The station's name stands on the front of each patrol robot in upright lettering. It needs a white field on the orange tower.

1. Lettering area: at least 130 mm wide and 500 mm high.
2. Seat: the tower's flat front face, painted ABS, leaning back 6.5°. Between its bevels it is 319 mm wide at 289 mm above the floor and 167 mm wide at 899 mm.
3. Room in height: from the shell's foot at 283 mm to a grille that begins at 1,020 mm.
4. No screws through the shell here; cables run behind it.
5. Wiped with a damp cloth, seen from a few metres, no load but its own weight.
6. Ten a year.

White acrylic sheet is coloured right through, so it needs no paint, and the laser leaves a smooth edge that wipes clean. With no screws allowed it is bonded to the face, and 2 mm is enough because the shell backs it everywhere.

The outline follows the taper of the tower: 300 mm wide at the foot and 158 mm at the top. That leaves about 9.5 mm of orange on each side below and 4.5 mm above, so the field looks parallel to the bevels and stays practically on the flat.

It covers 610 mm of height. Measured along the leaning face, that is 610 / cos 6.5° = 614 mm. A 130 x 500 mm block of lettering fits with room round it.

The corners have a 12 mm radius, so a cloth doesn't catch on them. The sheet weighs about 0.14 m² x 2.4 kg/m² = 0.34 kg, which is light for a bond of that area.

The model, in CadQuery:

```python
"""Sign panel, lying flat: y runs up the tower's face from the panel's foot, which is 289 mm above the floor, and z = 0 is the bonded side."""

import math
import cadquery as cq

SIGN_T = 2
RAKE = 6.5
SIGN_Z, SIGN_W = (289, 899), (300, 158)

length = (SIGN_Z[1] - SIGN_Z[0]) / math.cos(math.radians(RAKE))

sign = (
    cq.Workplane("XY")
    .polyline([
        (-SIGN_W[0] / 2, 0),
        (SIGN_W[0] / 2, 0),
        (SIGN_W[1] / 2, length),
        (-SIGN_W[1] / 2, length),
    ])
    .close()
    .extrude(SIGN_T)
    .edges("|Z")
    .fillet(12)
)

result = sign
```
